- Floating housing round a robot vacuum's brush roller; it leads the dirt to the bin.
- Datum: robot's centre, floor z 0; x left, y to the tail.
- Roller: R20, axis y -34.5, z 19.2, x -79.8 to 68.8.
- Swings about y 8, z 22.7, from 3 degrees down to 7 up. Stops: chassis floor, z 25, ahead of y -58.4; bay cover, z 49.6. Right pivot slot: 4.7 wide, x -103.4 to -100.9.
- Left end: gearbox at x 81.2, with a 20 mm boss on the roller's axis and 2.9 mm screws at (y, z) (6, 29) and (-47.5, 41.5).
- Right end: bearing block of R12.6, x -92 to -86.
- Bellows at y 5: opening x -38 to 27, z 23.6 to 38.8.
- Guard below, removed without tools: hooks at x -83.6 and 74.6; latch bolts with tips at x -72 and 61, y 3, z 10.4.
- Comb: screws at x -57.5 and 46.5, y -7.5.
- 200,000 a year.

One piece has to keep gearbox, roller and bearing block in line, so I mould it in PA6-GF30, stiff enough with walls of about 2.2 mm.

The chamber follows the roller at R20.4. That leaves 0.4 mm, so dirt is carried round to the duct and doesn't pass over the top. The duct is part of the same moulding and ends in the 65 x 15 mm opening for the bellows.

The left end wall has a seat, open at the bottom, for the gearbox's boss and two screw bosses. The right one is open for the bearing block and carries a 4.4 mm trunnion for the pivot slot.

Two lugs at the front land on the chassis floor at 3 degrees down, and a rib on top meets the bay cover at 7 degrees up. Windows in the front wall take the guard's hooks, and two ramped catches under the deck take its latches. Slides form the duct, the ends and the windows.

The part in build123d (millimetres):

```python
"""Roller housing."""

import math
from itertools import groupby
from build123d import *

WALL = 2.2
DRAFT = 0.6
BOSS_DRAFT = 1
TOP = 78
SHELF = 25  # top of the chassis' front floor
PILOT = 2.3
BOSS = 6.4
PILOT_S = 1.75
BOSS_S = 5.2
SHUT_OFF = 3.5  # degrees that a notch's sides lean where the mould's halves shut across it


def polar(radius, angle, centre=(0, 0)):
    return centre[0] + radius * math.cos(math.radians(angle)), centre[1] + radius * math.sin(math.radians(angle))


def heading(a, b):
    return math.degrees(math.atan2(b[1] - a[1], b[0] - a[0]))


WELL_X = (103.4, 145.2)
BAY_Y = (-58.4, 14.5)
ROLLER = (-34.5, 19.2)
ROLLER_X = -5.5
FLOAT_DROP = 3
CHAMBER_R, CHAMBER_X, FLOAT_AXIS, FLOAT, TRUNNION_D = 20.4, (-88, 79), (8, 22.7), 7, 4.4
ROLLER_DECK, DUCT_X, DUCT_Z, DUCT_END = (21.4, 23.4), (-38, 27), (23.6, 38.8), 5
DRIVE_X = CHAMBER_X[1] + WALL
DRIVE_SCREWS = [(6, 29), (-47.5, 41.5)]
GUARD_Y = (-57, 13.5)
GUARD_Z = (4.5, 12)
LATCH_OFF = 46.5
LATCH_Y = 3
LATCH_Z = 10.4
BAY_ROOF = 49.6
COMB_SCREWS = [(ROLLER_X + k * 52, -7.5) for k in (-1, 1)]


def polygon(*corners):
    """Corners (x, y), or (x, y, radius) where one is rounded."""
    with BuildSketch() as sketch:
        with BuildLine():
            Polyline(*[c[:2] for c in corners], close=True)
        make_face()
        for x, y, radius in (c for c in corners if len(c) > 2):
            fillet(sketch.vertices().sort_by_distance((x, y, 0))[0], radius)
    return sketch.face()


def rect(x0, x1, y0, y1, radius=0):
    with BuildSketch() as sketch, Locations(((x0 + x1) / 2, (y0 + y1) / 2)):
        RectangleRounded(abs(x1 - x0), abs(y1 - y0), radius) if radius else Rectangle(abs(x1 - x0), abs(y1 - y0))
    return sketch.face()


def plate(width, height, radius=0, at=(0, 0)):
    return rect(at[0] - width / 2, at[0] + width / 2, at[1] - height / 2, at[1] + height / 2, radius)


def disc(diameter, at=(0, 0)):
    return Face(Wire.make_circle(diameter / 2, Plane((*at, 0))))


def discs(diameter, points):
    return [disc(diameter, at) for at in points]


def hull(*circles):
    """The line of a belt round circles (x, y, radius)."""
    ring = [c for c, _ in groupby(max(circles, key=lambda c: polar(c[0], k)[0] + polar(c[1], k)[1] + c[2]) for k in range(360))]
    ring = ring[:-1] if ring[0] == ring[-1] else ring
    pairs = list(zip(ring, ring[1:] + ring[:1]))
    ways = [heading(a, b) - math.degrees(math.acos((a[2] - b[2]) / math.dist(a[:2], b[:2]))) for a, b in pairs]
    with BuildSketch() as sketch:
        with BuildLine():
            for (a, b), way, before in zip(pairs, ways, ways[-1:] + ways):
                CenterArc(a[:2], a[2], before, (way - before) % 360)
                Line(polar(a[2], way, a), polar(b[2], way, b))
        make_face()
    return sketch.face()


def leaning_notch(left, right, floor, top=TOP):
    spread = (top - floor) * math.tan(math.radians(SHUT_OFF))
    return polygon((left, floor), (right, floor), (right + spread, top), (left - spread, top))


ALONG_X = Plane.YZ  # sketches in (y, z), depths in x
ALONG_Y = Plane.XZ  # sketches in (x, z), depths in -y


def drafted(outlines, start, end, lean=DRAFT, on=Plane.XY):
    """Prisms on the outlines from start to end, which narrow by lean degrees."""
    prisms = []
    for face in (f for o in (outlines if isinstance(outlines, list) else [outlines]) for f in o.faces()):
        prism = Solid.extrude(Pos(0, 0, start) * face, (0, 0, end - start))
        if lean:
            sides = [f for f in prism.faces() if abs(f.normal_at().Z) < 0.5]
            prism = prism.draft(sides, Plane((0, 0, start), z_dir=(0, 0, end - start)), lean)
        prisms.append(on.location * prism)
    return prisms


def pad(outlines, start, end, lean=DRAFT, on=Plane.XY):
    add(drafted(outlines, start, end, lean, on))


def pocket(outlines, start, end, lean=DRAFT, on=Plane.XY):
    add(drafted(outlines, start, end, lean, on), mode=Mode.SUBTRACT)


def trim(outline, start, end, lean=0, on=Plane.XY):
    add(drafted(outline, start, end, lean, on), mode=Mode.INTERSECT)


def inside_corners(part):
    """The edges at which two faces meet in a sharp hollow."""
    sides = {}
    for face in part.faces():
        for edge in face.edges():
            sides.setdefault(edge, []).append((face, edge))
    corners = []
    for (face, edge), (other, _) in (pair for pair in sides.values() if len(pair) == 2):
        middle = edge @ 0.5
        if face.normal_at(middle).cross(other.normal_at(middle)).dot(edge % 0.5) < -0.5:
            corners.append(edge)
    return corners


def longer(length):
    return lambda edge: edge.length > length


def round_inside(piece, radius, which=lambda edge: True):
    """Rounds the inside corners that the piece has so far."""
    fillet([edge for edge in inside_corners(piece.part) if which(edge)], radius)


def holes(diameter, points, start, end, on=Plane.XY):
    pocket(discs(diameter, points), start, end, 0, on)


def turned(*profile, at=(0, 0), first=90, last=450):
    """A profile of (r, z) turned about an upright axis, from one bearing to another."""
    return Pos(*at) * Rot(0, 0, first - 90) * Solid.revolve(Plane.XZ * polygon(*profile), last - first, Axis.Z)


def pilots(points, mouth, floor, pilot=PILOT):
    """Holes for thread-forming screws, with a lead-in and draft."""
    lead, taper = mouth + math.copysign(0.5, floor - mouth), abs(floor - mouth) * math.tan(math.radians(DRAFT)) / 2
    add([turned((0, mouth), (pilot / 2 + 0.35, mouth), (pilot / 2 + taper, lead), (pilot / 2 - taper, floor), (0, floor), at=at) for at in points], mode=Mode.SUBTRACT)


def bosses(points, foot, tip, outer=BOSS, pilot=PILOT, depth=9.5):
    """Screw bosses, their pilot hole opening at the tip."""
    pad(discs(outer, points), tip, foot, -BOSS_DRAFT if abs(tip - foot) < 15 else -DRAFT)
    pilots(points, tip, tip - math.copysign(depth, tip - foot), pilot)


def chamber(radius):
    return hull((*ROLLER, radius), (ROLLER[0], -20, radius + 0.4))


def duct_bore(grow=0.0):
    return rect(DUCT_X[0] - grow, DUCT_X[1] + grow, DUCT_Z[0] - grow, DUCT_Z[1] + grow, 2 + grow)


GUARD_HOOKS = (CHAMBER_X[0] + 4.4, CHAMBER_X[1] - 4.4)  # x of the guard's two front hooks


def latch_places():
    """Each latch opens along its own +x, toward the middle."""
    return [Pos(ROLLER_X - LATCH_OFF, LATCH_Y), Pos(ROLLER_X + LATCH_OFF, LATCH_Y) * Rot(0, 0, 180)]


def catch_window():
    """The room over a catch's ledge, which opens through the deck."""
    return drafted(rect(-24, -16.9, -4, 4), LATCH_Z - 0.1, ROLLER_DECK[1], -SHUT_OFF)[0]


def bellows_notch(floor):
    return leaning_notch(DUCT_X[0] - 6, DUCT_X[1] + 6, floor)


(left, right), (under, deck), foot, rear = CHAMBER_X, ROLLER_DECK, GUARD_Z[1], GUARD_Y[1]
outer, (pivot_y, pivot_z) = CHAMBER_R + WALL, FLOAT_AXIS
stop_y = ROLLER[0] - 8.5
stop_z = pivot_z + (BAY_ROOF - pivot_z - (pivot_y - stop_y) * math.sin(math.radians(FLOAT))) / math.cos(math.radians(FLOAT))
lug_y = BAY_Y[0] - 4
lug_z = pivot_z + (SHELF - pivot_z + (pivot_y - lug_y) * math.sin(math.radians(FLOAT_DROP))) / math.cos(math.radians(FLOAT_DROP))
with BuildPart() as room:
    pad([chamber(CHAMBER_R), polygon((-20, 0), (rear - 1.9, 0), (rear - 2.2, under), (-20, under))], -100, 100, 0, ALONG_X)
    trim(rect(left, right, -70, 30), foot - 1, 50, DRAFT)
    fillet([edge for edge in room.edges() if (edge @ 0.5).Z > under + 1 and abs((edge % 0.5).X) < 0.5 or edge.length > 100 and (edge @ 0.5).Y > 0 and (edge @ 0.5).Z > foot], WALL / 2)
with BuildPart() as housing:
    pad([chamber(outer), polygon((-20, 0), (rear + 0.1, 0), (rear - 0.2, deck), (-20, deck))], -100, DRIVE_X, 0, ALONG_X)
    trim(rect(left - WALL, 100, -70, 30), foot, 50, DRAFT)
    round_inside(housing, 1.5, longer(30))
    pad(rect(DUCT_X[0] - 2.3, DUCT_X[1] + 2.3, ROLLER[0], DUCT_END + 0.2), deck, DUCT_Z[1] + 2.1)
    round_inside(housing, WALL / 2)
    # bosses for the gear case and the comb
    add([boss for y, z in DRIVE_SCREWS for boss in drafted(hull((y, z, BOSS / 2), (y, z - 9, BOSS / 2 + 0.1)) & rect(-70, 30, deck - 1, 60), DRIVE_X - 7.5, DRIVE_X, 0, ALONG_X)])
    bosses(COMB_SCREWS, deck, deck + 4, BOSS_S, PILOT_S, 6)
    # lugs meet the chassis when the housing sinks, and a rib meets the bay's cover when it floats up
    lugs = [(left + 1.5, left + 7.5), (right - 6.5, right - 0.5)]
    pad([rect(a, b, lug_y, ROLLER[0] - 15) for a, b in lugs], lug_z, lug_z + WALL, 0)
    pad([rect(a + 0.1, b - 0.1, GUARD_Y[0] - 0.4, ROLLER[0] - 15) for a, b in lugs], lug_z, ROLLER[1] + 1)
    pad(rect(-22, -14, stop_y, stop_y + 1.6), stop_z, 38.8, -DRAFT)
    # trunnion
    pad(rect(-WELL_X[0] + 2.7, left, pivot_y - 4.5, pivot_y + 4.5), under, deck, 0)
    pad(disc(TRUNNION_D, FLOAT_AXIS), -WELL_X[0] + 0.2, left - 1, 0, ALONG_X)
    add(room.part, mode=Mode.SUBTRACT)
    pocket(duct_bore(), -DUCT_END - 0.3, -ROLLER[0], DRAFT, ALONG_Y)
    add(drafted(rect(-60, 60, DUCT_END, 20), 17, 45, -DRAFT)[0] & drafted(bellows_notch(17), 0, -30, 0, ALONG_Y)[0], mode=Mode.SUBTRACT)
    holes(PILOT, DRIVE_SCREWS, DRIVE_X - 7.6, DRIVE_X, ALONG_X)
    pocket(plate(2.6, 2.6, 0, (DRIVE_X - 4.7, DRIVE_SCREWS[0][0])), under, DRIVE_SCREWS[0][1] - 3)
    # seats of the gear case's boss and of the end block, windows for the guard's hooks
    pocket(chamber(10.1), right - 1, DRIVE_X, 0, ALONG_X)
    pocket(chamber(12.7), left - 3, left + 1, 0, ALONG_X)
    pocket([plate(4.8, 3.4, 0, (x, 17.8)) for x in GUARD_HOOKS], -GUARD_Y[0] + 1, -GUARD_Y[0] - 3, 0, ALONG_Y)
    # catches for the latches
    for place in latch_places():
        catch = polygon((-27.2, under), (-26.6, LATCH_Z - 2.4), (-18.8, LATCH_Z - 2.4), (-17, LATCH_Z - 0.9), (-17, under))
        add(place * (drafted(catch, -5, 5, 0, ALONG_Y)[0] & drafted(plate(70, 8), under, 0)[0]))
        add(place * catch_window(), mode=Mode.SUBTRACT)

result = housing.part
```
